- Guides and carries a 9 kg battery, 164 x 244 x 83 mm, that slides in from a robot's rear.
- Datum: the battery's underside, on the centreline, at the forward face of the tray's end; x runs rearward, y to the robot's left.
- Four M4 standoffs below, for 7.1 mm holes: x = 24 and 139, y = ±100.
- Battery screws: M4 clinch nuts at x = 174.5, y = ±70.
- At the end wall, as (y, height):
  - guide pins, M4 screws: (±70, 20)
  - connector, nose 30 x 16 mm with 1.5 mm of float: (62, 52), two M3 42 mm apart, level
  - fuses, seen through 15 x 33 mm: (102, 47), two M3 48 mm apart, upright
- An electronics shelf hangs on M4 studs in both sides, at x = 48 and 134, 30 mm up. Its underside is 89 mm up.
- Stops at 0.8 m/s², plus floor bumps.
- 400 a year.

Floor, two sides and an end wall can come from one blank, so the tray is 1.9 mm S235, laser cut, folded three times and zinc plated. Steel holds the clinched nuts, studs and standoffs well.

The sides are 245 mm apart and guide the battery with 0.5 mm of play each side. They rise 46 mm, enough to carry the shelf's studs. The end wall rises 80 mm, because connector and fuses sit high on it, and stays below the shelf. Sides and wall stop 6.4 mm short of the corners, so the bends do not collide.

The connector's window is 3 mm larger than its nose each way, to let it float. The fuse window lets fuses be changed with the battery out.

At the open end only two tongues, 22 mm wide, reach back 19 mm to the battery's screws. Stopping the battery takes 9 x 0.8 = 7 N, so the screws mainly resist bumps.

The part in build123d (millimetres):

```python
"""Battery tray. Drawn in the robot's place: x forward, y left, z up from the ground under its middle. The brief's datum lies at (-166, 0, 57.94)."""

from build123d import *

CLEARANCE = 25
SHEET = 1.9
BEND_R = 2.5
CLEAR = {3: 3.4, 4: 4.5, 5: 5.5, 6: 6.6, 8: 9}
CLINCH_D = {3: 4.2, 4: 5.4}
STANDOFF_D = {3: 4.2, 4: 7.1}
FLOOR_T = 7.94
FLOOR_Z = CLEARANCE + FLOOR_T
BATTERY, BATTERY_Z, TRAY_FRONT, TRAY_BACK, TRAY_TONGUE = (164, 244, 83), FLOOR_Z + 25, -166, -328, -347
TRAY_HALF, TRAY_SIDE, TRAY_WALL = BATTERY[1] / 2 + 0.5, 48, 82
TRAY_FEET = [(x, s * 100) for x in (-305, -190) for s in (-1, 1)]
TRAY_STUDS, LATCHES, LATCH_W = [(-300, 88), (-214, 88)], [(-340.5, s * 70) for s in (-1, 1)], 22
BATTERY_PINS = [(s * 70, 78) for s in (-1, 1)]
SOCKET_AT, SOCKET_NOSE, SOCKET_PITCH, FUSE_AT, FUSE_PITCH, FUSE_WINDOW = (62, 110), (30, 16, 15), 42, (102, 105), 48, (15, 33)
UP = (Align.CENTER, Align.CENTER, Align.MIN)


def pair(dx, dy, about=(0, 0)):
    return [(about[0] + i * dx / 2, about[1] + i * dy / 2) for i in (-1, 1)]


WALL_BOLTS = pair(SOCKET_PITCH, 0, SOCKET_AT) + pair(0, FUSE_PITCH, FUSE_AT)


def disc(d, z0, z1, points=((0, 0),), mode=Mode.ADD, on=Plane.XY):
    with Locations(*[on.location * Pos(x, y, min(z0, z1)) for x, y in points]):
        Cylinder(d / 2, abs(z1 - z0), align=UP, mode=mode)


def bore(d, z0, z1, points=((0, 0),), on=Plane.XY):
    disc(d, z0, z1, points, Mode.SUBTRACT, on)


def block(size, at=(0, 0, 0), r=0, mode=Mode.ADD, on=Plane.XY):
    """A box that stands on "at", with upright edges of radius r."""
    with BuildSketch(on.offset(at[2])) as base:
        with Locations(at[:2]):
            RectangleRounded(size[0], size[1], r) if r else Rectangle(size[0], size[1])
    extrude(base.sketch, amount=size[2], mode=mode)


def folded(on, points, t, r, length):
    """Sheet t thick, left of the line through the points, with inside bend radius r."""
    ways = [(Vector(b) - Vector(a)).normalized() for a, b in zip(points, points[1:])]
    lefts = [Vector(-w.Y, w.X) * t for w in ways]
    inside = [Vector(p) + shift for p, shift in zip(points, [lefts[0], *(a + b for a, b in zip(lefts, lefts[1:])), lefts[-1]])]
    with BuildSketch(on) as section:
        Polygon(*points, *[(p.X, p.Y) for p in inside[::-1]], align=None)
        for line, radius in ((points, r + t), (inside, r)):
            fillet([section.vertices().sort_by_distance(Vector(p))[0] for p in line[1:-1]], radius)
    extrude(section.sketch, amount=length, dir=on.z_dir)


z, gap = BATTERY_Z - SHEET, BEND_R + SHEET + 2
with BuildPart() as part:
    half = TRAY_HALF + SHEET
    folded(Plane.YZ.offset(TRAY_BACK), [(-half, z + TRAY_SIDE), (-half, z), (half, z), (half, z + TRAY_SIDE)], SHEET, BEND_R, TRAY_FRONT - gap - TRAY_BACK)
    folded(Plane.XZ.offset(gap - half), [(TRAY_BACK, z), (TRAY_FRONT, z), (TRAY_FRONT, z + TRAY_WALL)], SHEET, BEND_R, 2 * (half - gap))
    for _, y in LATCHES:
        block((2 * (TRAY_BACK - TRAY_TONGUE), LATCH_W, SHEET), (TRAY_BACK, y, z), 6)
    bore(STANDOFF_D[4], z, BATTERY_Z, TRAY_FEET)
    bore(CLINCH_D[4], z, BATTERY_Z, LATCHES)
    bore(4, -half, half, TRAY_STUDS, Plane.XZ)  # the studs' heads lie flush, so that the sides guide the battery
    bore(CLINCH_D[3], TRAY_FRONT - SHEET, TRAY_FRONT, WALL_BOLTS, Plane.YZ)
    bore(CLEAR[4], TRAY_FRONT - SHEET, TRAY_FRONT, BATTERY_PINS, Plane.YZ)
    for size, at in (((SOCKET_NOSE[0] + 3, SOCKET_NOSE[1] + 3), SOCKET_AT), (FUSE_WINDOW, FUSE_AT)):
        block((*size, SHEET), (*at, TRAY_FRONT - SHEET), 2, Mode.SUBTRACT, Plane.YZ)

result = part.part
```
